The hook of a hoist takes hold of a vacuum lifter here.

1. This part stands upright on the middle of a steel plate, 160 long and 5 thick, which is screwed flat to the lifter. Datum: centre of the plate's top, x along the plate to the rear, y up, mm.
2. The plate has two slots to locate it, 20.6 long and 6.6 wide, centred at x -28 and 28. Nothing may stand out below the plate.
3. Hook section: up to 16.
4. Load: 270 N upward, lifter and payload together.
5. The hook point must lie at x -8, between the lifter's own centre of mass (x -11) and that of a centred load (x 0).
6. Instruments beside the plate reach up to y 30; the hook must stay above them.
7. Height: 95 at most.
8. Screws at x ±70 need a key from above.
9. Indoor use. 100 a year.

The force is small and lies in one plane, so a flat plate on edge does the job: 6 mm S235, cut by laser, welded to its base and powder-coated with it.

The eye is 20 for a 16 hook and sits at x -8, 61 up. Its lower edge is at 51, well above the instruments, which end at 30. A crown of radius 20 leaves 10 mm of steel round the eye, so the sides carry 270 / (2 x 10 x 6) = 2.3 MPa. The crown tops out at 81.

Straight flanks run from the crown to toes 6 high at the ends of a 100 mm foot. That gives a long weld and keeps the foot 20 short of the screws at each end.

Two tabs, 20 long, drop into the slots and set the fin's place and line before welding. They are 4 deep in the 5 mm plate, so the underside stays flat. They do not tell front from rear: the fin also drops in end for end, and the welded plate fits its screws both ways round. So see that the eye lies toward the lifter's front when the plate is screwed down. The wrong way round it stands at x 8, 19 from the lifter's own centre of mass instead of 3, and the lifter hangs tilted.

The part in CadQuery (millimetres):

```python
"""Lug fin. Drawn flat: x along the plate, y up from it."""

import math
import cadquery as cq

FIN_T, FIN_CROWN_R, EYE_HEIGHT = 6, 20, 61
FIN_L, FIN_TOE, EYE_D = 100, 6, 20
EYE_Y = -8  # the centre of mass lies 11 forward: empty or with a central load, it pitches under 3 degrees
TAB_L = 20
TAB_H = 4
TAB_Y = 28


def shoulder(side):
    run, rise = FIN_L / 2 - side * EYE_Y, EYE_HEIGHT - FIN_TOE
    lean = math.acos(FIN_CROWN_R / math.hypot(run, rise)) - math.atan2(rise, run)
    return EYE_Y + side * FIN_CROWN_R * math.cos(lean), EYE_HEIGHT + FIN_CROWN_R * math.sin(lean)


fin = (
    cq.Workplane("XY")
    .moveTo(-FIN_L / 2, FIN_TOE)
    .lineTo(-FIN_L / 2, 0)
    .lineTo(FIN_L / 2, 0)
    .lineTo(FIN_L / 2, FIN_TOE)
    .lineTo(*shoulder(1))
    .threePointArc((EYE_Y, EYE_HEIGHT + FIN_CROWN_R), shoulder(-1))
    .close()
    .moveTo(EYE_Y, EYE_HEIGHT)
    .circle(EYE_D / 2)
    .extrude(FIN_T)
)

tabs = (
    cq.Workplane("XY")
    .pushPoints([(-TAB_Y, -TAB_H / 2), (TAB_Y, -TAB_H / 2)])
    .rect(TAB_L, TAB_H)
    .extrude(FIN_T)
)

result = fin.union(tabs, clean=True)
```
